The spray head under the drone swings a pipe by a servo. This part closes the front of its housing and carries the servo and the front bearing.

Origin on the swing axis, x away from the servo, z up, in mm. The housing's front face spans x -77 to 47 and z -35 to 33, less a step of 13 x 22 at the upper +x corner. It has M3 threads at (-71, 27), (30, 27), (-72, -29) and (42, -13). The bearing, a sealed stainless one, is 16 outside and 5 wide, flush with the inner face. The servo's output is at (-45, 0). Its 40 x 20 case, centred at (-35, 0), passes out to the front; its flange lies on the inner face, with M3 screws at x -59 and -11, z 5 above and below.

Servo torque peaks at 5.8 N m, and the jet pushes with 35 N. Spray hits the outside, and the housing is open below. 200 a year.

Servo and bearing must keep their 45 mm spacing and stay parallel, or the linkage binds. I put both in one plate, milled from 6061; a die would never pay at 200 a year.

The plate is 7 mm thick because of the bearing. Its seat is 5 mm deep, a 13 mm relief behind it keeps the inner ring free, and 1.3 mm of metal still closes the front, so no spray strikes the bearing from the front. Some still gets into the housing, from below and through the 0.5 mm gap round the servo's case, so the bearing must be the sealed stainless kind.

The servo's case goes through a 41 x 21 mm window with 3.1 mm corners for a 6 mm cutter. Its four screws thread straight into the plate. At peak torque the twist alone loads each with about 5.8 / (4 x 0.0245) = 59 N, so M3 in 7 mm of aluminium is ample. The tightest places are 2 mm between those threads and the window, and 2.1 mm to the chamfered mouth of the bearing seat. The outline follows the housing, step included, and four 3.4 mm holes take the screws.

The part in CadQuery (millimetres):

```python
"""Spray cover. The origin here is not the brief's: the swing axis runs along y at x -9, z 261. The inner face lies at y -21, and the front looks to -y."""

import cadquery as cq

CLEAR = {3: 3.4, 4: 4.5, 5: 5.5, 6: 6.6, 8: 8.4, 10: 10.5}
LEAD_IN = 0.5
BEARING_688 = (8, 10.6, 16, 5)
SWING_X = -9
SWING_Z = 261
SERVO_X = -54
HEAD_X = (-86, 25, 38)
HEAD_STEP = 272
HEAD_Z = (226, 294)
HEAD_FRONT = -21
HEAD_WALL = 7
HEAD_SCREWS = [(-80, 288), (21, 288), (-81, 232), (33, 248)]
SERVO_OFF = 10  # from its output to the middle of its case
SERVO_SCREWS = [(SERVO_OFF + s * 24, t * 5) for s in (1, -1) for t in (1, -1)]


def head_plate(y):
    (x0, x1, x2), (z0, z1) = HEAD_X, HEAD_Z
    return (
        cq.Workplane("XZ", origin=(0, y, 0))
        .polyline([(x0, z0), (x2, z0), (x2, HEAD_STEP), (x1, HEAD_STEP), (x1, z1), (x0, z1)])
        .close()
        .extrude(HEAD_WALL)
        .edges("|Y and (<X or >X or >Z)")
        .fillet(1)
        .edges("|Y")
        .edges(cq.selectors.NearestToPointSelector((x1, y - HEAD_WALL / 2, HEAD_STEP)))
        .fillet(6.2)
    )


def bearing_seat(y):
    radius = (BEARING_688[2] - 0.01) / 2
    depth = BEARING_688[3]
    return (
        cq.Workplane("XY", origin=(SWING_X, y, SWING_Z))
        .polyline([
            (0, 0),
            (radius + LEAD_IN, 0),
            (radius, -LEAD_IN),
            (radius, -depth),
            (13 / 2, -depth),
            (13 / 2, -depth - 0.7),
            (0, -depth - 0.7),
        ])
        .close()
        .revolve(360, (0, 0), (0, 1))
    )


servo_window = (
    cq.Workplane("XZ", origin=(SERVO_X + SERVO_OFF, HEAD_FRONT, SWING_Z))
    .rect(41, 21)
    .extrude(HEAD_WALL)
    .edges("|Y")
    .fillet(3.1)
)
head_screws = (
    cq.Workplane("XZ", origin=(0, HEAD_FRONT, 0))
    .pushPoints(HEAD_SCREWS)
    .circle(CLEAR[3] / 2)
    .extrude(HEAD_WALL)
)
servo_screws = (
    cq.Workplane("XZ", origin=(SERVO_X, HEAD_FRONT, SWING_Z))
    .pushPoints(SERVO_SCREWS)
    .circle(3 / 2)
    .extrude(HEAD_WALL)
)

result = (
    head_plate(HEAD_FRONT)
    .cut(servo_window)
    .cut(bearing_seat(HEAD_FRONT))
    .cut(head_screws)
    .cut(servo_screws)
)
```
